This is the forearm of a 3 kg robot: it bolts to a roll hub, houses the wrist's drive and carries the wrist between two prongs. With x along the roll axis from the elbow axis and y to the left, the hub's face is at x 57 mm (20 mm spigot, M5 screws at ±33 mm square, an 80 mm square flange back to x 47); the drive lies across at x 124, seated at y 35 on an 80 mm flange with twelve M3 on 74 mm and reaching back to y -39.5; the pitch axis is at x 270, with a 47 x 7 mm bearing in each prong, outer faces at y ±43, and a wrist 63 mm wide between, or 65 mm over the 52 mm dust discs at its pivots. A chain at y 67 pulls the two cross axes together with up to 1.5 kN, covers limit the side profile to a taper from 60 mm radius at x -70 to 42 mm at x 270, and 200 are needed a year. A 5 mm dowel clocks the fork on the hub. The left prong also carries the chain's tensioner on four M3 screws, the air valve on two, and two 6 mm stop pins 30 mm from the pitch axis, and lets wires and an air hose through a 14 mm hole. The right one carries two circuit boards on four M3 each, and two earth screws, M4 and M3. Seven M3 hold each prong's cover, and a zero plate sits on top at the root on two M2.5.

A closed barrel at the root and two flat prongs suit the loads: the barrel ties the prongs together and holds the drive. One core forms its room, open to the right, so the drive slides in against a machined seat at y 35.

The prongs stand 66 mm apart and are 10 mm thick. The chain pulls outside both bearings, whose middles lie 79 mm apart, so it presses the left prong with 1.5 x 106.5 / 79 = 2.0 kN. Halfway along, where the prong is about 85 mm high, that is 2.4 MPa of direct pressure. The bearing's middle lies 1.5 mm outside the prong's, which adds 2000 x 1.5 / (85 x 10² / 6) = 2.1 MPa of bending: 4.5 MPa in all, low for A356. Each bearing seat is 7 mm deep with a lip behind it, and 15 mm of metal surrounds it at the tip. The prongs lie 3.4 mm inside the outer taper to leave room for covers.

Both prongs' outer faces are milled flat for what mounts there. At the root a square recess takes the hub's flange, with M5 threads that face backward. Sand casting suits this cored shape at 200 a year; 3 to 4 mm of stock is left on the machined faces, and 2.4 mm round the prongs' edges; the hub's recess and the bearing seats are cut from the solid.

The model, in CadQuery:

```python
"""Fork."""

import math
import cadquery as cq

FOREARM_L = 270
STOCK = 3
DRAFT = 0.02
LEAD = 0.5
BOND = 0.03
PITCH = {2.5: 0.45, 3: 0.5, 4: 0.7, 5: 0.8}


def polar(r, degrees):
    return r * math.cos(math.radians(degrees)), r * math.sin(math.radians(degrees))


def ring(pcd, count, start=0):
    return [polar(pcd / 2, start + 360 * k / count) for k in range(count)]


def both(*points):
    """The points and their mirror images across the first axis."""
    return [(u, way * v) for u, v in points for way in ((1, -1) if v else (1,))]


def square(u, v):
    return both((u, v), (-u, v))


BEARING_W = 7
SEAT_DEPTH = 2
SEAT_WALL = 8
SEAL_Z = 1.5
FLANGE = (80, 74, 3, 12)  # reducer flange: diameter, bolt circle, screw, count
SEAL = (68, 4)  # outer diameter, width
HUB = (63, 21, 20)  # diameter, face, spigot diameter
BEARING_SEAT = 47 + BOND

CHAIN_PITCH = 6.35
SPAN_5 = 23
BLOCK_HOLES = both((50, 12), (75, 12))
BOARD_EDGE = 4
TAIL_X, TAIL_R, TIP_R = -70, 60, 42
FOREARM_SIDE = [(TAIL_X, 0, TAIL_R), (FOREARM_L, 0, TIP_R)]
ELBOW_FRONT = 44
ROLL_FLANGE_T = 10
ROLL_CORNER = 7
ROLL_HOLES = square(33, 33)
ROLL_DOWEL = [polar(37.5, 150)]
FORK_ROOT = 47
SLOT_W = 33
PRONG_W = 43
PRONG_INSET = 3.4
DRIVE5_X = FOREARM_L - SPAN_5 * CHAIN_PITCH
FORK_ROOM_R, FORK_ROOM_X, FORK_ROOM_H, CROSS_HOLE, FORK_STUD = 42, 67, 33, (77, -20, 14), (58.5, 43.5)
PRONG_STUD = (231, -36.5)
FORK_HOLES = {way: both((72, 42.5), (167, 37.5), (253, z), (302, 0)) for way, z in ((-1, 33), (1, 34.5))}  # on the left they clear a worn chain
PRONG_RECESS = (58, 1.5)
MARK, MARK_X, MARK_Z, MARK_HOLES = (7, 30, 1.5), 51, 53, both((0, 10))
PITCH_STOPS = both(polar(30, 22))
WRIST_BOARD_HOLES, IO_BOARD, IO_X = both((88, 39), (198, 28)), (40, 60), 225
MANIFOLD_AT = (73, 12)
MANIFOLD_HOLES = [(18.5, 12), (-18.5, -12)]
SEAT5 = cq.Plane((DRIVE5_X, PRONG_W - SEAT_WALL, 0), (1, 0, 0), (0, 1, 0))
TENSIONER_SEAT = cq.Plane((DRIVE5_X, PRONG_W, 0), (1, 0, 0), (0, 1, 0))
MANIFOLD_SEAT = cq.Plane((MANIFOLD_AT[0], PRONG_W, MANIFOLD_AT[1]), (0, 0, -1), (0, 1, 0))


def side(y):
    """The plane at y, with sketch axes x and z; it faces right."""
    return cq.Plane((0, y, 0), (1, 0, 0), (0, -1, 0))


def outline(corners, grow=0.0, y=0.0):
    """A wire at y, bounded by circles (x, z, radius), taken anticlockwise, and their tangents."""
    discs = [(u, v, r + grow) for u, v, r in corners]
    normals = []
    for (ua, va, ra), (ub, vb, rb) in zip(discs, discs[1:] + discs[:1]):
        lean = math.acos((ra - rb) / math.hypot(ub - ua, vb - va))
        normals.append(math.degrees(math.atan2(vb - va, ub - ua) - lean))
    wire = cq.Workplane(side(y))
    for k, (u, v, r) in enumerate(discs):
        sweep = (normals[k] - normals[k - 1]) % 360
        arc = [polar(r, normals[k - 1] + t * sweep) for t in (0, 0.5, 1)]
        start, middle, end = [(u + a, v + b) for a, b in arc]
        wire = wire.lineTo(*start) if k else wire.moveTo(*start)
        wire = wire.threePointArc(middle, end)
    return wire.close()


def holes(plane, points, d, z0, z1):
    return cq.Workplane(plane).workplane(offset=z0).pushPoints(points).circle(d / 2).extrude(z1 - z0)


def bore(plane, d, z0, z1):
    return holes(plane, [(0, 0)], d, z0, z1)


def tapped(plane, points, d, mouth, end):
    """Blind threads, with the tap drill three pitches deeper."""
    drill = holes(plane, points, d - PITCH[d], end, end + math.copysign(3 * PITCH[d], end - mouth))
    return holes(plane, points, d, mouth, end).union(drill)


def seat(plane, d, mouth, end):
    """A fitting bore with its lead-in."""
    inward = plane.zDir * math.copysign(1, end - mouth)
    bevel = cq.Solid.makeCone(d / 2 + LEAD, d / 2, LEAD, plane.toWorldCoords((0, 0, mouth)), inward)
    return bore(plane, d, mouth, end).union(cq.Workplane(obj=bevel))


def corner_holes(board, u=0):
    return [(u + a, b) for a, b in square(board[0] / 2 - BOARD_EDGE, board[1] / 2 - BOARD_EDGE)]


def taper_r(x):
    """The radius of the circle at x that touches the forearm's taper."""
    return TIP_R + (TAIL_R - TIP_R) * (FOREARM_L - x) / (FOREARM_L - TAIL_X)


def trunnion_axis(way, x=0):
    return cq.Plane((x, 0, 0), (1, 0, 0), (0, way, 0))


FORK_ROOM = [(DRIVE5_X, 0, FORK_ROOM_R), (FORK_ROOM_X + 10, FORK_ROOM_H - 13, 10), (FORK_ROOM_X + 10, 13 - FORK_ROOM_H, 10)]


def fork_pattern():
    """The prongs, drafted on the inside, and the body that joins them."""
    high = TAIL_R
    lean = DRAFT * high
    prongs = cq.Workplane("YZ")
    for way in (1, -1):
        section = [(SLOT_W, 0), (SLOT_W + lean, -high), (PRONG_W, -high), (PRONG_W, high), (SLOT_W + lean, high)]
        prongs = prongs.polyline([(way * y, z) for y, z in section]).close()
    body = outline([FOREARM_SIDE[0], (DRIVE5_X, 0, taper_r(DRIVE5_X))], y=SLOT_W + 2).extrude(2 * (SLOT_W + 2))
    return (
        prongs.extrude(FOREARM_L + TIP_R)
        .intersect(outline(FOREARM_SIDE, -1, PRONG_W + 1).extrude(2 * (PRONG_W + 1)))
        .union(body)
        .edges()
        .filter(
            lambda e: e.geomType() == "ELLIPSE"
            and DRIVE5_X < e.Center().x < DRIVE5_X + TAIL_R
            and abs(e.Center().y) < SLOT_W + 2
        )
        .fillet(2)
        .cut(cq.Workplane("YZ", origin=(FORK_ROOT, 0, 0)).rect(200, 200).extrude(-200))
    )


def fork_core(reach):
    """The room for the wrist's drive, out to this far from the plane y = 0."""
    floor = SEAT5.origin.y
    return (
        outline(FORK_ROOM, y=-reach)
        .extrude(-(reach + floor - STOCK))
        .faces(">Y")
        .edges()
        .fillet(3)
        .union(bore(SEAT5, HUB[0] - 2 * STOCK, -STOCK - 1, reach - floor))
    )


fork = fork_pattern().cut(fork_core(PRONG_W + 10))

# prongs
for way in (1, -1):
    depth = -way * (PRONG_W - SLOT_W)
    inset = outline(FOREARM_SIDE, -PRONG_INSET, way * SLOT_W).extrude(depth)
    axis = trunnion_axis(way, FOREARM_L)
    fork = (
        fork.cut(outline(FOREARM_SIDE, 5, way * SLOT_W).extrude(depth).cut(inset))
        .cut(tapped(side(way * PRONG_W), FORK_HOLES[way][:2], 3, 0, way * 8))
        .cut(tapped(side(way * PRONG_W), FORK_HOLES[way][2:], 3, 0, way * 6))
        .cut(seat(axis, BEARING_SEAT, PRONG_W, PRONG_W - BEARING_W))
        .cut(bore(axis, BEARING_SEAT - 4, 0, PRONG_W))
        .cut(bore(axis, PRONG_RECESS[0], 0, SLOT_W + PRONG_RECESS[1]))
    )

# roll flange
hub = cq.Plane((ELBOW_FRONT - SEAT_WALL + HUB[1], 0, 0), (0, 1, 0), (1, 0, 0))
roll_width = 2 * (ROLL_HOLES[0][0] + ROLL_CORNER + LEAD)
roll_flange = (
    cq.Workplane(hub)
    .rect(roll_width, roll_width)
    .extrude(-ROLL_FLANGE_T)
    .edges("|X")
    .fillet(ROLL_CORNER + LEAD)
)
fork = (
    fork.cut(roll_flange)
    .cut(seat(hub, HUB[2], 0, FORK_ROOM_X - hub.origin.x))
    .cut(tapped(hub, ROLL_HOLES, 5, 0, 12.5))
    .cut(holes(hub, ROLL_DOWEL, 5, 0, 5))
)

# seat for the gear head: register, seal bore and passage for the hub
fork = (
    fork.cut(bore(SEAT5, FLANGE[0], -SEAT_DEPTH, 0))
    .cut(bore(SEAT5, FLANGE[0] + 2 * LEAD, -7, -SEAT_DEPTH))
    .cut(seat(SEAT5, SEAL[0], 0, SEAL_Z + SEAL[1]))
    .cut(bore(SEAT5, HUB[0] + 1, 0, SEAT_WALL))
    .cut(holes(SEAT5, ring(FLANGE[1], FLANGE[3]), FLANGE[2], 0, SEAT_WALL))
)

# holes in the sides
board_holes = WRIST_BOARD_HOLES + corner_holes(IO_BOARD, IO_X) + [PRONG_STUD]
fork = (
    fork.cut(holes(side(PRONG_W), [CROSS_HOLE[:2]], CROSS_HOLE[2], 0, 15))
    .cut(tapped(side(-PRONG_W), [FORK_STUD], 4, 0, -9))
    .cut(tapped(side(-PRONG_W), board_holes, 3, 0, -6))
    .cut(tapped(TENSIONER_SEAT, BLOCK_HOLES, 3, 0, -6))
    .cut(tapped(MANIFOLD_SEAT, MANIFOLD_HOLES, 3, 0, -7))
    .cut(holes(trunnion_axis(1, FOREARM_L), PITCH_STOPS, 6, PRONG_W - 6, PRONG_W))
)

# seat for the mark
mark_start = FORK_ROOT - 10
mark_seat = (
    cq.Workplane("XY", origin=(mark_start, 0, MARK_Z))
    .box(MARK_X + MARK[0] / 2 + 1 - mark_start, MARK[1] + 4, TAIL_R - MARK_Z, centered=(False, True, False))
    .edges("|Z")
    .fillet(3.5)
)
mark_plane = cq.Plane((MARK_X, 0, MARK_Z), (1, 0, 0), (0, 0, 1))
fork = fork.cut(mark_seat).cut(tapped(mark_plane, MARK_HOLES, 2.5, 0, -6))

result = fork
```
